- Upper frame plate of a small indoor robot; 1,000 a year. Datum: robot centre, x right, y forward, mm.
- Surrounding cover: 354 bore, but 349 at two upright ledges, (±151,−88).
- Posts below (6.9 spigots, 3 long, M5): (±111,94), (±110,−56), (±24,133), (±94.8,−127.4). Posts above, M5: (±109.6,±109.6).
- Guide rods below, to be centred by M4 countersunk screws: (±108,±29), (0,29). A side's pair pushes up with 226 N.
- M4 fixings: (±156,±55), (0,−151), (0,−11), (±96,−62), (±96,12), (0,45), (0,91), (−76,68), (−40,68), (±20,160), (±83,108), (±97,108). M3: (−75,92), (−75,144).
- Clinched 4.2 standoffs: x 35/97, y 56/132; x −50/22, y 104/142.
- Battery, 136×88 at (0,−64), lifts out by hand; plug behind.
- Chimney, 42×24 at (0,68), slides vertically.
- Wheels, 120×30 at x ±140, axles 61 below, leave sideways.
- Leads: 28 grommets at (±130,±68); cover leads at the rim, 67°, 223°, 317°.

Twenty-two small screws end in this plate, so it has to hold threads without nuts. Laser-cut mild steel, 4 mm thick, gives an M4 thread nearly six pitches. Zinc plating protects it.

The disc is 344 mm across, which leaves 5 mm to the cover, and 2.5 mm to its two ledges. Holes of 7 mm take the post spigots and locate the plate; countersinks centre the rods.

The wheel bays are 70 mm long and open to the rim, so a wheel can leave sideways. At the bay's ends the tyre is already 12 mm below the plate.

The battery opening is 166 mm wide, which gives fingers 15 mm at each end, and a bay 64 mm wide runs to 34 mm behind the battery for the plug. Where the two meet, at (±32,−109), plain cut-outs would leave the plate two sharp corners, just where a hand reaches for the plug, so these are rounded to 4 mm. The opening's edges are deburred on both faces, before plating. The chimney's opening, 44 × 26 mm, leaves 1 mm all round.

The cover leads get notches open to the rim, so they drop in as the covers go on and need no threading.

CAD program (CadQuery, mm):

```python
"""Deck."""

import math
import cadquery as cq

SHELL_TAB = (156, 55)
TOP_SCREW_R = 155
BUMPER_X = 90
BUMPER_SEAT_Y = 121
PLATE_R = 172
PLATE_T = 4
UPPER_POSTS = [(TOP_SCREW_R * math.cos(math.radians(a)), TOP_SCREW_R * math.sin(math.radians(a))) for a in (45, 135, 225, 315)]
FRONT_POST, REAR_POST, FRONT_CASTER, FRONT_STAY_X = (111, 94), (110, -56), (57, 133), 24
ARM_TURN = 12
ARM_STAY = 73
REAR_STAY = (REAR_POST[0] - ARM_STAY * math.sin(math.radians(ARM_TURN)), REAR_POST[1] - ARM_STAY * math.cos(math.radians(ARM_TURN)))
TIES, STAYS = ([(s * x, y) for x, y in pair for s in (-1, 1)] for pair in ((FRONT_POST, REAR_POST), ((FRONT_STAY_X, FRONT_CASTER[1]), REAR_STAY)))
LOWER_POSTS = TIES + STAYS
SPIGOT_D = 7
GROMMETS, GROMMET_HOLE = [(s * 130, t * 68) for s in (-1, 1) for t in (-1, 1)], 28
NOTCH_R, NOTCH_W, NOTCH_ANGLES = 165, 12, (67, 223, 317)  # for the leads of the front shell, and of the rear shell
BATTERY = (136, 88, 94)
BATTERY_Y = -64
BATTERY_REAR, WELL_W, PLUG_WELL = BATTERY_Y - BATTERY[1] / 2, 166, (64, 34)
STRAP_SCREWS = [(0, BATTERY_REAR - PLUG_WELL[1] - 9), (0, BATTERY_REAR + BATTERY[1] + 9)]
BUMPER_FEET = [(s * BUMPER_X + t * 7, BUMPER_SEAT_Y - 13) for s in (-1, 1) for t in (-1, 1)]
TRACK = 280
WHEEL_W = 30
CARRIER_X = 95
CARRIER_T = 26
ROD_X = CARRIER_X + CARRIER_T / 2
ROD_Y = 29
WHEEL_BAY_X = (TRACK - WHEEL_W) / 2 - 3
WHEEL_ARCH_L = 70
ROLL_Y = 68
HEAD_ROD = (0, 29)
CHIMNEY_W = 41
CHIMNEY_L = 23
FAN_X = -58
DUCT_SCREWS = [(0, ROLL_Y + t * 23) for t in (-1, 1)]
FAN_FOOT = [(FAN_X - 18, 68), (FAN_X + 18, 68)]
BAY_SCREWS = [(s * 96, y) for s in (-1, 1) for y in (-62, 12)]
BOARD_INSET = 4
POWER_SIZE, POWER_AT = (70, 84), (66, 94)
CHARGER_SIZE, CHARGER_AT = (80, 46), (-14, 123)
CAMERA_FOOT = [(-20, 160), (20, 160)]
SPEAKER_AT, SPEAKER_EARS = (-75, 118), 26
CLEAR = {3: 3.4, 4: 4.5, 5: 5.5}  # ISO 273 clearance holes
SINK = {3: 6.8, 4: 9, 5: 11.2}
SIDES = (-1, 1)


def corners(size, at=(0, 0)):
    """The four screw places of a circuit board."""
    return [(at[0] + s * (size[0] / 2 - BOARD_INSET), at[1] + t * (size[1] / 2 - BOARD_INSET)) for s in SIDES for t in SIDES]


def both(x, y):
    return [(side * x, y) for side in SIDES]


WHEEL_RODS = [(ROD_X, -ROD_Y), (ROD_X, ROD_Y), (-ROD_X, ROD_Y), (-ROD_X, -ROD_Y)]
RODS = [*WHEEL_RODS, HEAD_ROD]
SHELL_SCREWS = both(SHELL_TAB[0], -SHELL_TAB[1]) + both(*SHELL_TAB)
SPEAKER_SCREWS = [(SPEAKER_AT[0], SPEAKER_AT[1] + s * SPEAKER_EARS) for s in SIDES]
STANDOFF_D, DECK_STANDOFFS = 4.2, corners(POWER_SIZE, POWER_AT) + corners(CHARGER_SIZE, CHARGER_AT)
DECK_THREADS = [(3, SPEAKER_SCREWS), (4, STRAP_SCREWS + BAY_SCREWS + DUCT_SCREWS + FAN_FOOT + CAMERA_FOOT + SHELL_SCREWS + BUMPER_FEET)]


def rounded_block(width, length, radius, at):
    """A block as thick as the plate, with rounded upright edges."""
    return (
        cq.Workplane("XY")
        .rect(width, length)
        .extrude(PLATE_T)
        .edges("|Z")
        .fillet(radius)
        .translate((at[0], at[1], 0))
    )


def on_rim(edge):
    """Where the bays and notches break through the plate's rim."""
    center = edge.Center()
    return abs(math.hypot(center.x, center.y) - PLATE_R) < 0.01


def battery_opening():
    """The battery's well and the plug's bay in one. The plate's two corners between them are rounded for the hand that reaches for the plug."""
    well = rounded_block(WELL_W, BATTERY[1] + 2, 6, (0, BATTERY_Y))
    plug_bay = rounded_block(PLUG_WELL[0], 2 * PLUG_WELL[1], 6, (0, BATTERY_REAR))
    return (
        well.union(plug_bay)
        .edges("|Z")
        .filter(lambda e: math.hypot(abs(e.Center().x) - PLUG_WELL[0] / 2, e.Center().y - (BATTERY_REAR - 1)) < 0.01)
        .fillet(4)
    )


deck = cq.Workplane("XY").circle(PLATE_R).extrude(PLATE_T)

# The wheel bays are open to the rim, so that a wheel can leave sideways
for place in both(WHEEL_BAY_X + 40, 0):
    deck = deck.cut(rounded_block(80, WHEEL_ARCH_L, 6, place))

# The shells' leads drop into open notches as the shells go on
notch = cq.Workplane("XY").moveTo(NOTCH_R + 10, 0).slot2D(20 + NOTCH_W, NOTCH_W).extrude(PLATE_T)
for turn in NOTCH_ANGLES:
    deck = deck.cut(notch.rotate((0, 0, 0), (0, 0, 1), turn))
deck = deck.edges("|Z").filter(on_rim).fillet(4)

# The battery is unplugged and lifted out here, with room for fingers at its plug and its ends
deck = deck.cut(battery_opening())  # deburred on both faces, before plating
deck = deck.cut(rounded_block(CHIMNEY_W + 3, CHIMNEY_L + 3, 4, (0, ROLL_Y)))

for d, places in (
        (GROMMET_HOLE, GROMMETS), (SPIGOT_D, LOWER_POSTS), (CLEAR[5], UPPER_POSTS),
        (STANDOFF_D, DECK_STANDOFFS), *DECK_THREADS):
    deck = deck.cut(cq.Workplane("XY").pushPoints(places).circle(d / 2).extrude(PLATE_T))

deck = (
    deck.faces(">Z")
    .workplane(origin=(0, 0, PLATE_T))
    .pushPoints(RODS)
    .cskHole(CLEAR[4], SINK[4], 90)
)

result = deck
```
